- Floor under the rear one of two feed belts that take a bag's neck into a band sealer. It guides the neck and keeps fingers from the belts.
- Datum: the sealing head's end on the seal line; x toward the arriving bag, y rearward, z up from the pulley washers' undersides.
- It hangs on three M3 pulley screws: x -25.5, y 15.9 (adjusts 2 mm in y); x 71.5, y 15.9; x 163.5 to 181.5, y 27 (belt tension).
- Pulleys measure 32 mm over the belt. The belts meet near x 72.
- The neck's slot is 4 mm wide, centred on y 0. From x 150 each side opens by 10°.
- The head's own guard, lower down, flares to y 25 between x -48 and -4; cover that.
- Room: bracket cheek at y 52, its end at x 202, its shelf 18.8 up. From the shelf a lip comes down before the outer pulley, at x 199 to 202 and y 15 to 48.5; its lower edge is 6.8 up.
- 600 a year; wiped daily.

Bag and fingers come in by the same way, so only the neck's slot may stay open. It is 1.2 mm stainless 304, laser-cut, with two folds. It hangs on screws that are already there, and stainless needs no paint where film rubs.

- The slot edge runs at y 2 from x -55 to 150, then turns out by 10° for 50 mm.
- Along that flare a fence is folded up, 18 mm high overall. It ends 2 mm under the shelf, so it closes off the outer pulley from the bag's side. With the pulley furthest out, the belt still clears it by about 1.9 mm.
- The tail, 26 mm wide, reaches past the lower guard's flare on both open sides and covers it.
- The outer side stops at y 51.5, just inside the cheek.
- One screw hole is round. The other two are slots, 18 mm and 2 mm long between centres, so that the pulleys can be adjusted without taking the floor off.

The front edge is folded up too, since a flat one doesn't keep fingers out. Cut square to the fence's end, it leaves a gap 6.8 mm high under the bracket's lip, and with the pulley furthest out the belt stands 1.4 mm past it, so a fingertip can be drawn in between belt and fence. So the floor runs on to x 202 from y 15 to 51.5 and is folded up there, 6 mm high overall, with the fold's outer face flush with the lip's. This second fold ends 2 mm under the lip, clears the belt by 3.3 mm and leaves 3.6 mm beside the fence's end, too little for a fingertip.

The part in build123d (millimetres):

```python
"""Rear feed floor. Hangs under one feed belt, on its pulleys' screws. Its fence leads the bag in, and keeps fingers from where the belts meet.
The fold at its front end stands under the bracket's lip, and keeps fingers from the outer pulley.
Its underside is z = 0, so the pulley washers, the brief's datum, bear on it at z = 1.2."""

import math
from build123d import *

PLAY = 0.1  # added to the width of the slot that adjusts in y
RELIEF = 0.5  # between the floor and the bracket's cheek
CLEAR = {3: 3.4, 4: 4.5, 5: 5.5, 6: 6.6, 8: 9}  # ISO 273 clearance holes
HEAD_L = 835
GUARD_SLOT = 4  # the bag's slot passes no fingertip: ISO 13857 lets a nip lie 2 behind it
FEED_W = 110
FEED_T = 3
CHEEK_L, FEED_LIP_Y = 202, 15  # the end of the bracket's cheek and lip, and the lip's inner edge
FEED_PULLEY_X, FEED_MOUTH_X, FEED_MOUTH = 489, 595, 27  # the outer pair stands wider, from the seal line
FEED_TAKE_UP, FLOOR_T = (-14, 4), 1.2  # the outer pulleys' slots take belts of 1598 to 1634 on the inside
FLARE_X, FLARE_ANGLE, FENCE_L, FENCE_H = 150, 10, 50, 18  # the funnel at the mouth
FLOOR_LIP = 6  # height of the front fold, which ends 2 under the bracket's lip
FLOOR_TAIL = (55, 28)  # the feed floors run on over the guards' flare, and keep fingers from the belts there
PULLEY_R = 16
BELT_BITE = 0.3  # the two belts' backs are squeezed together by this much at each pair of wheels, about 25 N
PULLEY_ROW = PULLEY_R - BELT_BITE / 2
CARRY_X, CARRY_SET = 392, 2  # a pair of pulleys squeezes the feed belts inside the head; their slots set the bite
STAND = (Align.CENTER, Align.CENTER, Align.MIN)


def polar(r, angle, u=0, v=0):
    return u + r * math.cos(math.radians(angle)), v + r * math.sin(math.radians(angle))


def outline(points, plane=Plane.XY):
    """A face through corners (u, v) or (u, v, radius)."""
    with BuildSketch(plane) as face:
        Polygon(*[p[:2] for p in points], align=None)
        for p in points:
            if len(p) > 2:
                fillet(face.vertices().sort_by_distance((p[0], p[1], 0))[0], p[2])
    return face.sketch


def folded(points, t, r, plane):
    """The section of bent sheet: the metal lies left of the line through the points; r is the inside radius."""
    ways = [(Vector(b) - Vector(a)).normalized() for a, b in zip(points, points[1:])]
    near, far = [], []
    for p, a, b in zip(points, ways[:1] + ways, ways + ways[-1:]):
        q = Vector(p) + Vector(-a.Y - b.Y, a.X + b.X) * (t / (1 + a.dot(b)))
        turn = a.cross(b).Z
        radii = ((), ()) if abs(turn) < 1e-6 else ((r + t,), (r,)) if turn > 0 else ((r,), (r + t,))
        near.append((*p, *radii[0]))
        far.append((q.X, q.Y, *radii[1]))
    return outline(near + far[::-1], plane)


def feed_holes(d):
    """For the two pulleys on the bracket; the outer one slides to tension the belt."""
    with BuildSketch() as holes:
        with Locations((FEED_PULLEY_X - HEAD_L / 2, PULLEY_ROW)):
            Circle(d / 2)
        with Locations((FEED_MOUTH_X + sum(FEED_TAKE_UP) / 2 - HEAD_L / 2, FEED_MOUTH)):
            SlotCenterToCenter(FEED_TAKE_UP[1] - FEED_TAKE_UP[0], d)
    return holes.sketch


slot, side, bend = GUARD_SLOT / 2, FEED_W / 2 - FEED_T - RELIEF, 2 * FLOOR_T
tip = polar(FENCE_L, FLARE_ANGLE, FLARE_X, slot)
front = CHEEK_L - bend - FLOOR_T  # the front fold's foot runs on from here
fence = Plane((FLARE_X, slot), polar(1, FLARE_ANGLE + 90), polar(1, FLARE_ANGLE))
tail = [(0, side), (0, FLOOR_TAIL[1]), (-FLOOR_TAIL[0], FLOOR_TAIL[1]), (-FLOOR_TAIL[0], slot)]
with BuildPart() as floor:
    extrude(outline([(FLARE_X, slot), tip, (front, FEED_LIP_Y), (front, side), *[(x, y, 2) for x, y in tail]]), FLOOR_T)
    with BuildSketch():
        with Locations((CARRY_X - HEAD_L / 2, PULLEY_ROW)):
            SlotCenterToCenter(CARRY_SET, CLEAR[3] + PLAY, rotation=90)
    extrude(amount=FLOOR_T, mode=Mode.SUBTRACT)
    with Locations(fence.offset(-bend)):  # room for the bend, and its relief
        Box(2 * (bend + FLOOR_T), 2 * FLOOR_T, FENCE_L + 2 * bend, align=STAND, mode=Mode.SUBTRACT)
    extrude(folded([(CHEEK_L - 2 * bend, 0), (CHEEK_L, 0), (CHEEK_L, FLOOR_LIP)], FLOOR_T, FLOOR_T, Plane.XZ.offset(-side)),
            side - FEED_LIP_Y)
    extrude(folded([(0, FENCE_H), (0, 0), (2 * bend, 0)], FLOOR_T, FLOOR_T, fence), FENCE_L)
    extrude(feed_holes(CLEAR[3]), FLOOR_T, mode=Mode.SUBTRACT)

result = floor.part
```
